- One of two plates that form the pressing arm of a toggle clamp, with a 6.3 mm gap between them for an M6 spindle.
- Datum: the arm's pivot on the base; mm forward and up, clamp shut.
- Pivot pin: 5 mm end at the datum, headed outside the plate. Link pin: 5 mm end at (12.5, 13.7); a handle passes 0.25 mm outside the plate here, so nothing may stand proud.
- The spindle must slide from 35.8 to 65.7 forward and stop there. It is clamped by washers 17.5 long on the plate's lower and upper edges. The lower washer sits at height 9.5; the edge under the upper washer may be at 22.8 at most.
- The same blank serves the other side. There, with the clamp open, a 12.5 mm disc stands at (-6.3, 12.8) in the plate's own frame.
- Load on this plate: 1,350 N of lift at 37 forward, or 655 N at 65.7.
- Coolant mist. 20,000 a year.

Bending with the spindle fully out sets the section. The plate is 3 mm thick and 12.7 mm deep, from height 9.5 to 22.2. Where the parallel part starts, 26.9 mm from the pivot, stress is 655 × 38.8 / 80.6 = 315 MPa. S355 would be near yield, so this is C45 at 35 HRC, zinc plated, which bears it easily.

It is blanked from strip, then reamed. Toward the pivot the underside drops at 35 degrees, blended at R4, which deepens the plate round the link pin where the moment is highest. The lower washer sets the size of this blend: with the spindle fully in, it reaches back to 27.05 mm from the pivot, and the edge is flat from 26.9 mm. With a blend of R14 the edge would be flat only from 30 mm, so the plate would hang about 0.3 mm into the washer's seat and the washer would sit askew.

The link pin's hole has a 90 degree countersink, 6.4 mm wide, so that the pin can be flared below the surface. Only the side of this countersink differs from the opposite plate, so one die makes both.

A shoulder 3.7 mm high and a lip 1.3 mm high on the top edge stop the washer at its two ends. The back slopes at 44 degrees and clears the disc by about 0.5 mm.

The part in OpenSCAD (millimetres):

```openscad
// Arm plate far.
// The origin is A, the handle's pivot on the base, 20.7 forward of the arm's pivot B; x is forward, y up.
// C joins the handle to the link, D the link to the arm. The plate's outer face is at z = -T.

$fn = 96;

T = 3;
LEAN = 4;  // the shut handle leans back
B = [-20.7, 0];
HANDLE_C = [-14.8, 31.5];
A_TO_D = 16;
PAST_CENTRE = 0.5;  // shut, D lies behind the line from A to C
C_ANGLE = atan2(HANDLE_C[1], HANDLE_C[0]) + LEAN;
C_WAY = [cos(C_ANGLE), sin(C_ANGLE)];
D = C_WAY * A_TO_D + [-C_WAY[1], C_WAY[0]] * PAST_CENTRE;
TENON_D = 5;
SINK_D = 6.4;
LOBE_R = 6.9;
ARM_LOW = 9.5;
ARM_DEPTH = 12.7;
ARM_END = 56.6;
ARM_TOP = ARM_LOW + ARM_DEPTH;
BACK_SLOPE = 44;  // flat enough to pass the disc spring when the clamp is open
BELLY_SLOPE = 35;
BELLY_R = 4;  // small enough to leave the edge flat under the whole lower washer
LIP_L = 3;
LIP_H = 1.3;
LIP_R = 1.2;
SHOULDER_X = 1.5;
SHOULDER_H = 3.7;
SHOULDER_FOOT = 9.8;
SHOULDER_TOP = 4.6;
eps = 0.01;

// Two corners that carry an outline round a circle, from one direction to another.
function lobe(centre, r, start, end) =
    let (step = (end - start) / 4, reach = r / cos(step))
    [for (k = [1, 3])
        [centre[0] + reach * cos(start + k * step),
         centre[1] + reach * sin(start + k * step),
         r - 0.01]];

// The x at which an edge that leaves a corner at this slope reaches y.
function meet(corner, slope, y) = corner[0] + (y - corner[1]) / tan(slope);

function xy(c) = [c[0], c[1]];
function unit(v) = v / norm(v);

// The points of the arc that rounds corner c between its neighbours.
function corner_arc(before, c, after) =
    c[2] == 0 ? [xy(c)] :
    let (
        a = unit(xy(before) - xy(c)),
        b = unit(xy(after) - xy(c)),
        half = acos(a * b) / 2,
        centre = xy(c) + unit(a + b) * c[2] / sin(half),
        from = xy(c) + a * c[2] / tan(half) - centre,
        start = atan2(from[1], from[0]),
        sweep = (cross(a, b) < 0 ? 1 : -1) * (180 - 2 * half),
        steps = max(2, ceil($fn * abs(sweep) / 360))
    )
    [for (i = [0 : steps])
        centre + c[2] * [cos(start + sweep * i / steps), sin(start + sweep * i / steps)]];

// The face inside corners [x, y, radius].
module rounded(corners) {
    n = len(corners);
    polygon([for (i = [0 : n - 1])
        each corner_arc(corners[(i + n - 1) % n], corners[i], corners[(i + 1) % n])]);
}

function arm_corners() =
    let (
        ends = lobe(B, LOBE_R, 90 + BACK_SLOPE, 270 + BELLY_SLOPE),
        back = ends[0],
        belly = ends[1],
        crest = ARM_TOP + SHOULDER_H
    )
    [
        back,
        belly,
        [meet(belly, BELLY_SLOPE, ARM_LOW), ARM_LOW, BELLY_R],
        [ARM_END, ARM_LOW, 0],
        [ARM_END, ARM_TOP + LIP_H, LIP_R],
        [ARM_END - LIP_L + LIP_H, ARM_TOP + LIP_H, LIP_R],
        [ARM_END - LIP_L, ARM_TOP, LIP_R],
        [SHOULDER_X + SHOULDER_FOOT / 2, ARM_TOP, LIP_R],
        [SHOULDER_X + SHOULDER_TOP / 2, crest, LIP_R],
        [SHOULDER_X - SHOULDER_TOP / 2, crest, LIP_R],
        [SHOULDER_X - SHOULDER_FOOT / 2, ARM_TOP, LIP_R],
        [meet(back, BACK_SLOPE, ARM_TOP), ARM_TOP, LOBE_R]
    ];

module arm_plate_far() {
    sink_depth = (SINK_D - TENON_D) / 2;
    translate([0, 0, -T])
        difference() {
            linear_extrude(T)
                rounded(arm_corners());
            for (p = [B, D])
                translate([p[0], p[1], -eps])
                    cylinder(d = TENON_D, h = T + 2 * eps);
            // countersink in the low face
            translate([D[0], D[1], -eps])
                cylinder(r1 = SINK_D / 2 + eps, r2 = TENON_D / 2, h = sink_depth + eps);
        }
}

arm_plate_far();
```
